This part joins an axle tube, 40 mm outside and 34 mm inside, to the side of a cart's gear case. With the case's face as zero, the tube ends 3 mm outside it, four M8 holes lie on a 66 mm circle, and a 35 mm bore holds a shaft seal whose back stands 3 mm below the face; a shaft turns inside, 20 mm across at the seal and growing to 25 mm at 7 mm outside the face. The joint takes 116 N m of bending from the wheels and 40 N m of twist in braking, tube and case must stay in line, and 800 a year are wanted.

The seal's bore is already true to the shaft, so the flange centres there, with a spigot of 34.96 mm. The spigot is 2.5 mm long and ends 0.5 mm behind the seal, which therefore can't walk out. Its 28 mm bore clears the shaft.

Outside, a 5 mm deep socket takes the tube. The flange is 84 mm across, so that the 13 mm screw heads bear fully, and 8 mm thick. Tilting about its edge, 116 N m pulls the most loaded screw with about 0.9 kN, which is little for M8.

Mild steel welds well to the tube. The piece is round throughout, apart from its four 9 mm holes, so it is turned. Face and spigot keep some stock until the tube is welded on, and are then cut square to it, since welding pulls them out of line.

The model, in build123d:

```python
"""Tube flange. z runs outward along the shaft from the middle of the gear case, whose face lies at z = 62."""

import math
from collections import namedtuple
from build123d import *

Arc = namedtuple("Arc", "r z radius")  # in a turned profile: an arc that ends at r, z; a positive radius turns clockwise
LEAD = 0.5  # lead-in chamfer of seats and shaft ends
FIT = 0.04  # play of pilots and journals, taken off the shaft
AXLE_SEAL = (20, 35, 7)
AXLE_TUBE = 40
TUBE_FROM = 65
FLANGE_D, FLANGE_T, FLANGE_BORE, FLANGE_SPIGOT, FLANGE_CIRCLE = 84, 8, 28, AXLE_SEAL[1], 66  # it centres in the seal's bore
FACE = 62
SPIGOT_DEPTH = 3


def polar(radius, angle, x=0):
    return x + radius * math.cos(math.radians(angle)), radius * math.sin(math.radians(angle))


TUBE_BOLTS = [polar(FLANGE_CIRCLE / 2, a) for a in range(45, 360, 90)]
CLEAR = {3: 3.4, 4: 4.5, 5: 5.5, 6: 6.6, 8: 9, 10: 11, 12: 12.5}
TUBE_FLANGE = [(AXLE_TUBE / 2 + 0.1, FACE + FLANGE_T, LEAD), (FLANGE_D / 2, FACE + FLANGE_T, LEAD), (FLANGE_D / 2, FACE, LEAD), ((FLANGE_SPIGOT - FIT) / 2, FACE),
               ((FLANGE_SPIGOT - FIT) / 2, FACE - SPIGOT_DEPTH + 0.5, LEAD), (FLANGE_BORE / 2, FACE - SPIGOT_DEPTH + 0.5), (FLANGE_BORE / 2, TUBE_FROM), (AXLE_TUBE / 2 + 0.1, TUBE_FROM)]


def corners(profile):
    """A profile with each chamfer written out as two points."""
    points = []
    for k, point in enumerate(profile):
        if isinstance(point, Arc) or len(point) == 2:
            points.append(point)
            continue
        here = Vector(point[:2])
        for other in (profile[k - 1], profile[(k + 1) % len(profile)]):
            cut = here + (Vector(other[:2]) - here).normalized() * point[2]
            points.append((cut.X, cut.Y))
    return points


def half_section(profile, rounded=(), radius=3):
    """The face that is revolved about z; the corners in rounded get a casting's fillet."""
    points = corners(profile)
    with BuildSketch(Plane.XZ) as section:
        with BuildLine():
            for start, end in zip(points, points[1:] + points[:1]):
                RadiusArc(start[:2], end[:2], end.radius) if isinstance(end, Arc) else Line(start[:2], end)
        make_face()
        if rounded:
            fillet([v for v in section.vertices() if any(math.dist((v.X, v.Y), p) < 0.01 for p in rounded)], radius)
    return section.sketch


with BuildPart() as flange:
    revolve(half_section(TUBE_FLANGE), Axis.Z)
    with Locations(*[(x, y, FACE + FLANGE_T) for x, y in TUBE_BOLTS]):
        Hole(CLEAR[8] / 2, FLANGE_T)

result = flange.part
```
